We need the plate that carries a servo motor beside a ball screw and sets the belt between them. Sizes in mm, from the screw's axis; the plate lies on a bearing block's flat end.

The block has M4 threads on 42 x 18. A retainer, 28 square with 3.5 corner radii, stands 5.4 off the block around the axis and may guide the plate. The motor's axis is 58.5 to the right and needs 1.5 of adjustment along that line. Motor face: 40 square, spigot 30 x 2.5, 46 hole circle, flange 5 thick, M4 x 12 screws.

On the other side the pulley's rim starts 13 off the block. Two cover posts with M3 threads stand at 23.5 left and 34.5 right, and the belt cover's rim is 112 x 46, centred 23.8 right. Belt pull reaches 80 N; the motor weighs 0.8 kg and is 143 long. Make 1,500 a year.

Flatness and a bored motor seat matter here, so the plate is milled from 6061 and anodised. Its outline, 112 x 46, matches the belt cover and backs the whole motor flange.

A window, 28.3 high and 29.8 long, fits over the retainer. The plate can slide sideways but tilt by less than a degree, which keeps the two shafts nearly level while the belt is tightened. Four slots allow the same 1.5 mm on the M4 screws.

The thickness is 10 mm. The slots are recessed 4.7 mm, so a washer and cap head, 4.5 mm together, stay below the surface and clear of the pulley, with 5.3 mm of metal under them. It also gives the motor's screws 7 mm of thread behind the flange.

The motor's spigot sits in a 30 mm bore with four holes on the 46 circle. Post screws enter from the block's side in 3.2 mm deep counterbores; their heads must lie below the face, because one of them slides over the block.

CAD program (CadQuery, mm):

```python
"""Pulley plate."""

import math

import cadquery as cq

CLEAR = {3: 3.4, 4: 4.5}
RETAINER_W = 28
RETAINER_R = 3.5
PLATE_W = 112
PLATE_H = 46
PLATE_T = 10
PLATE_X = 23.8
MOTOR_X, POSTS_X, POST_BORE, POST_SINK = 58.5, (34.5, -23.5), 6.5, 3.2
MOTOR_HOLES = 46 / math.sqrt(2)
PILOT_D = 30
TAKE_UP, WINDOW_H = 1.5, RETAINER_W + 0.3  # the plate slides on the retainer to tension the belt
PLATE_BOLTS = (42, 18)
BOLT_BORE = 8.5
BOLT_SINK = 4.7


def grid(a, b):
    return [(i * a / 2, j * b / 2) for i, j in ((1, 1), (-1, 1), (-1, -1), (1, -1))]


window = (
    cq.Workplane("XY")
    .rect(WINDOW_H + TAKE_UP, WINDOW_H)
    .extrude(PLATE_T)
    .edges("|Z")
    .fillet(RETAINER_R)
)

part = (
    cq.Workplane("XY", origin=(PLATE_X, 0, 0))
    .box(PLATE_W, PLATE_H, PLATE_T, centered=(True, True, False))
    .cut(window)
)
part = (
    part.faces(">Z")
    .workplane(origin=(0, 0, 0))
    .pushPoints(grid(*PLATE_BOLTS))
    .slot2D(TAKE_UP + CLEAR[4], CLEAR[4])
    .cutThruAll()
)
part = (
    part.faces(">Z")
    .workplane(origin=(0, 0, 0))
    .pushPoints(grid(*PLATE_BOLTS))
    .slot2D(TAKE_UP + BOLT_BORE, BOLT_BORE)
    .cutBlind(-BOLT_SINK)
)
# servo 40 input
part = (
    part.faces(">Z")
    .workplane(origin=(MOTOR_X, 0, 0))
    .hole(PILOT_D)
    .pushPoints(grid(MOTOR_HOLES, MOTOR_HOLES))
    .hole(4)
)
part = (
    part.faces("<Z")
    .workplane(origin=(0, 0, 0))
    .pushPoints([(x, 0) for x in POSTS_X])
    .cboreHole(CLEAR[3], POST_BORE, POST_SINK)
)

result = part
```
